To hold a telescopic handle at its set length, a pin has to bridge two sliding tubes and take 500 N across itself. Heights run from the tubes' axis: the inner tube's wall spans 6.5 to 9 mm with holes of at least 5.6 mm, a fixed bush with a 5.15 mm bore spans 9.5 to 15 mm, and above it a lever lifts the pin by about 2.9 mm with two lips, at 15 to 16.35 mm and 3.3 mm apart, under a slot 5.4 mm wide that ends at 19.25 mm. The lips tilt 14° as they lift, the pin must drop into the next hole by itself while the tube slides past, water and grit reach it, and 100,000 are used a year.

Shear is easy: at 5 mm diameter, 500 N gives 25 MPa. The 0.5 mm gap between bush and tube adds little bending. Corrosion matters more, because a rusted pin would stick in its bush, so I use 304 stainless steel.

The pin is 12.3 mm long. At lock its tip is level with the inside of the tube's wall, so it uses nearly all the wall there is. Lifted 2.9 mm, it clears the tube by 0.4 mm and is still guided by nearly the whole bush. A 0.4 mm lead on the tip helps it find the hole.

The lever's lips take the neck, 3 mm in diameter and 2.5 mm long. That length leaves room for the lips to tilt. The head is 2 mm high with a rounded crown, so it rocks in the slot without catching. A neck this deep is turned from bar along with the rest, in one set-up.

CAD program (CadQuery, mm):

```python
"""Lock pin, tip down: z = 0 is its tip, which at lock lies 6.5 mm above the tubes' axis."""

import cadquery as cq

PIN_D, PIN_TIP_Z, PIN_TOP_Z, NECK_D, NECK_L, PIN_HEAD = 5, 6.5, 18.8, 3, 2.5, 2
PIN_LEAD = 0.4
PIN_CROWN = 1.5


length, r, neck = PIN_TOP_Z - PIN_TIP_Z, PIN_D / 2, NECK_D / 2
head = length - PIN_HEAD
pin = (
    cq.Workplane("XZ")
    .moveTo(0, 0)
    .lineTo(r - PIN_LEAD, 0)
    .lineTo(r, PIN_LEAD)
    .lineTo(r, head - NECK_L)
    .lineTo(neck, head - NECK_L)
    .lineTo(neck, head)
    .lineTo(r, head)
    .lineTo(r, length - PIN_CROWN)
    .tangentArcPoint((-PIN_CROWN, PIN_CROWN), relative=True)
    .lineTo(0, length)
    .close()
    .revolve(360, (0, 0, 0), (0, 1, 0))
)

result = pin
```
